The mast of an inspection robot is enclosed by sheet covers, and this part is the right-hand side wall. Heights count from the plate that the covers stand on, and lengths from the rear face of the mast's back sheet. That 2 mm sheet rises straight to 194 mm, slants out to 43 mm behind the datum at 216 mm, and returns forward as a roof whose top is at 231 mm. A removable front sheet starts 154 mm ahead at the foot and leans back to 106 mm ahead at 230 mm. Both sheets end 52 mm from the mast's middle. The camera head turns above the roof: its box stays above 274 mm, and the cameras beside it swing down to 252 mm. The front sheet's M4 screws, 43 and 178 mm up, enter two lugs, 10 mm square, that are welded to this wall's inner face. The wall carries itself, its share of the front sheet and a hand's push of 100 N, in rain and sun. It is permanently joined to the back sheet. 200 a year.

The wall has to follow two bent sheets closely, and that is easy in a flat plate: its outline is laser cut. 5052 welds well and stands weather, so it can be tacked to the back sheet from inside and coated afterwards.

The top rises to 251 mm, about 20 mm above the roof, and hides the roof's edge from the side. It still stays below the cameras' lowest swing. Inward corners have 8 mm radii.

A thin sheet would carry the load, but staff brush past this edge. The plate is 5 mm thick so that a 4 mm chamfer can run round its outer face and still leave a 1 mm edge. A flute, 1.5 mm deep, runs up the outside. Chamfer and flute are milled after cutting.

CAD program (build123d, mm):

```python
"""Right mast flank.

X is the robot's left, -Y its front, Z up, and the mast's middle is at X 0.
Heights count from Z 461.8, the top of the plate under the covers, and lengths from Y 62, the rear face of the back sheet.
"""

from build123d import *

X = Vector(1, 0, 0)
ON_FACE = (Align.CENTER, Align.CENTER, Align.MIN)
GASKET_GAP = 0.8


def facing(points):
    return sum((a.cross(b) for a, b in zip(points, points[1:] + points[:1])), Vector()).normalized()


def outline(points, radius=0):
    """A face through corners (u, v) or (u, v, radius)."""
    points = points if facing([Vector(*p[:2]) for p in points]).Z > 0 else points[::-1]
    with BuildSketch() as sketch:
        Polygon(*(p[:2] for p in points), align=None)
        for r in sorted({p[2] if len(p) > 2 else radius for p in points} - {0}):
            fillet([sketch.vertices().sort_by_distance((*p[:2], 0))[0] for p in points if (p[2] if len(p) > 2 else radius) == r], r)
    return sketch.face()


def eased(points, radius):
    """The corners of an outline, with a radius on those that point inward."""
    pts = [Vector(*p) for p in points]
    return [(*p, radius * ((b - a).cross(c - b).dot(facing(pts)) < -1e-6)) for p, a, b, c in zip(points, pts[-1:] + pts, pts, pts[1:] + pts[:1])]


TOP_Z = 458
PLINTH_T = 3
PLINTH_Z = TOP_Z + GASKET_GAP
PLINTH_TOP = PLINTH_Z + PLINTH_T
MAST_HALF = 57
FLANK_T = 5
MAST_EDGE = 4
MAST_PROFILE = [(-92, PLINTH_TOP), (-44, 692), (22, 711), (100, 713), (108, 705), (106, 677), (72, 659), (62, PLINTH_TOP)]
MAST_INSIDE = MAST_HALF - FLANK_T
FLUTE_Y = -19
FLUTE_BALL = 20
FLUTE_DEEP = 1.5
flank_outline = lambda side: Plane.YZ.offset(side * MAST_INSIDE) * outline(eased(MAST_PROFILE, 8))
side = -1

with BuildPart() as flank:
    extrude(flank_outline(side), FLANK_T, dir=X * side)
    chamfer(flank.faces().sort_by(Axis((0, 0, 0), X * side))[-1].edges(), MAST_EDGE)
    with Locations((side * (MAST_HALF + FLUTE_BALL / 2 - FLUTE_DEEP), FLUTE_Y, PLINTH_TOP)):
        Cylinder(FLUTE_BALL / 2, 260, align=ON_FACE, mode=Mode.SUBTRACT)

result = flank.part
```
